This plate closes one end of a tractor tiller's frame and carries the rotor's outboard hub. Positions are (rearward, up) from the rotor axis, in mm.

1. Hub: its 145.9 mm spigot enters from inside; its flange has six 11 mm holes on a 166 mm circle, the first at 30°. Load up to 7.7 kN in any direction.
2. Frame: a steel angle's upright leg lies against the inner face, from 265 ahead to 300 behind and from 221 to 296 up.
3. A 60.3 mm gearbox support tube ends on the inner face at (66, 354) and must be closed there.
4. Skid: M12 bolts at (−150, 23) and (172, −19), 2 kN together.
5. A 16 mm hinge rod passes at (250, 190).
6. The skid's runner passes below, 122 from the axis.
7. Wet soil, outdoor storage. 400 a year.

The hub, the frame and the support tube all meet one flat face, so the part is a flat plate: 10 mm S355, laser cut, welded to the angle and painted.

The thickness gives the hub's M10 bolts one diameter of thread, so no nuts are needed outside. Those six holes are tapped after cutting. In the plate's own plane the load is light: 7,700 / (146 × 10) = 5 MPa on the bore. Along the rotor it is not: it bends the plate at the angle's lower edge, 221 above the axis, where the plate is 500 wide, and 7,700 × 221 / (500 × 10² / 6) = 204 MPa. S235 yields at 235, which would leave too little for blows, so the plate is S355, which yields at 1.7 times that stress. The weld runs along the angle's lower edge as well as its top: held at the top alone, the plate would be peeled off the angle by an outward load. The bore is 146.4 mm, which lets the spigot in with about 0.5 mm to spare.

The main top edge stops at 290, 6 mm below the top of the angle, and leaves a land for the weld. Only an ear rises past it, to 390. It overlaps the support tube's end by at least 5.8 mm all round, enough for a weld, and closes the tube against water.

The lower edge comes to a blunt point 113 mm below the axis, clear of the runner. Corners have a 12 mm radius. The skid's holes are 13 mm and the rod's is 16.5 mm.

CAD program (CadQuery, mm):

```python
"""End plate."""

import cadquery as cq
from math import cos, radians, sin


def polar(r, angle, start=(0, 0)):
    return (start[0] + r * cos(radians(angle)), start[1] + r * sin(radians(angle)))


AXIS_Z, LEAN = 218, 15  # the parked machine
CLEAR = {6: 6.6, 8: 9, 10: 11, 12: 13, 16: 17}
TOP = 290
END_T, END_R = 10, 12  # S355: the load along the rotor bends the plate
MODULE = 6
TOP_GEAR, ROTOR_GEAR = (16, 0.2), (28, 0.2)
IDLER_GEAR = (38, -0.2)  # teeth, profile shift
CASE_LINE = 79.5  # degrees: the line from the rotor's axis to the support tube's
IDLER_V = MODULE * (ROTOR_GEAR[0] + IDLER_GEAR[0]) / 2
CROSS_V = IDLER_V + MODULE * (IDLER_GEAR[0] + TOP_GEAR[0]) / 2
CROSS = polar(CROSS_V, CASE_LINE)
SPIGOT_D = 146
FLANGE_CIRCLE = 83
SKID_T = 8
SOLE = 171
NOSE = 148
SOLE_L = 340
HEEL_BACK = 170
PIVOT_AT = 102
STRAP_AT = 65
HEEL = polar(AXIS_Z, LEAN - 90, polar(HEEL_BACK, LEAN))
KNEE = polar(SOLE_L, SOLE, HEEL)
FRONT_EAR_H = 89
REAR_EAR_H = 50
PIVOT = polar(SKID_T + FRONT_EAR_H, NOSE - 90, polar(PIVOT_AT, NOSE, KNEE))
STRAP_FOOT = polar(SKID_T + REAR_EAR_H, SOLE - 90, polar(STRAP_AT, SOLE, HEEL))
STRAP_ANGLE = 85
STRAP_FIRST = 80
STRAP_BOLT = polar(STRAP_FIRST, STRAP_ANGLE, STRAP_FOOT)
HINGE = (250, 190)
ROD_HOLE = 16.5

END_OUTLINE = [(-232, TOP), (-182, 5), (0, -114), (205, -42), (280, 180), (280, TOP)]
END_EAR = [(CROSS[0] + 80, TOP), (CROSS[0] + 22, CROSS[1] + 36), (CROSS[0] - 22, CROSS[1] + 36), (CROSS[0] - 100, TOP)]  # carries and closes the support tube

plate = (
    cq.Workplane("XY")
    .polyline(END_OUTLINE + END_EAR)
    .close()
    .extrude(END_T)
    .edges("|Z")
    .fillet(END_R)
    .faces(">Z")
    .workplane(origin=(0, 0, 0))
    .hole(SPIGOT_D + 0.4)
    .pushPoints([HINGE])
    .hole(ROD_HOLE)
    .pushPoints([PIVOT, STRAP_BOLT])
    .hole(CLEAR[12])
    .polarArray(FLANGE_CIRCLE, 30, 360, 6)
    .hole(10)  # tapped M10
)

result = plate
```
